Air at 1,700 m³/h rises through a guarded opening, 240 mm across, in a mist collector's fan deck and has to be led smoothly into the eye of a wheel turning at 3,450 rpm. The eye is a plain bore of 173 mm whose lower edge is 35 mm above the deck. The part that leads the air in hangs from four posts with M6 threads on a 280 × 152 mm rectangle about the wheel's axis, and presses a sponge ring, 266 mm outside and 246 inside, down to 8 mm on the deck. The fixings can shift it 0.8 mm sideways, and it must never touch the wheel. It is lowered between two ledges 352 mm apart. Yearly quantity: 300.

A round bell with a thin wall is natural work for metal spinning, which needs only a simple former at 300 a year. I choose 2 mm aluminium 5052-H32, soft enough to flare, and drill the rim in a jig afterwards.

The neck has a 164 mm bore and is 168 mm outside, so the gap to the eye is 2.5 mm all round. After 0.8 mm of shift, 1.7 mm remains. A tighter neck would leak less but risk rubbing.

The bell is 32 mm high. On the 8 mm sponge its neck ends 40 mm above the deck and stands 5 mm inside the eye, so the leak is a narrow ring. The flare has a 24 mm radius on the air's side, about a seventh of the bore, which keeps the flow on the wall.

The flat rim is 340 mm across. It covers the sponge, leaves 7 mm of metal outside the four 6.6 mm holes, and passes between the ledges.

The part in CadQuery (millimetres):

```python
"""Inlet cone. It hangs by its four posts from the plate that carries the motor, so that its gap in the wheel's eye is gauged on the bench.

Drawn upside down: z = 0 is the neck's end, which in use is uppermost, 40 mm above the deck; the rim's sponge side is at z = 32.
"""

import cadquery as cq

T2 = 2
THROAT_D = 164
CONE_D = 340
CONE_H = 32
CONE_R = 22
POSTS = (280, 152)
M6_HOLE = 6.6


def bell(bore, outside, height, radius):
    """A spun ring: a neck from z = 0 that flares into a flat rim."""
    r = bore / 2
    flare_r = r + T2 + radius
    flare_z = height - T2 - radius
    return (
        cq.Workplane("XZ")
        .moveTo(r, 0)
        .lineTo(r + T2, 0)
        .lineTo(r + T2, flare_z)
        .tangentArcPoint((flare_r, height - T2), relative=False)
        .lineTo(outside / 2, height - T2)
        .lineTo(outside / 2, height)
        .lineTo(flare_r, height)
        .tangentArcPoint((r, flare_z), relative=False)
        .close()
        .revolve(360, (0, 0, 0), (0, 1, 0))
    )


holes = cq.Workplane("XY").rarray(*POSTS, 2, 2).circle(M6_HOLE / 2).extrude(CONE_H + T2)

result = bell(THROAT_D, CONE_D, CONE_H, CONE_R).cut(holes)
```
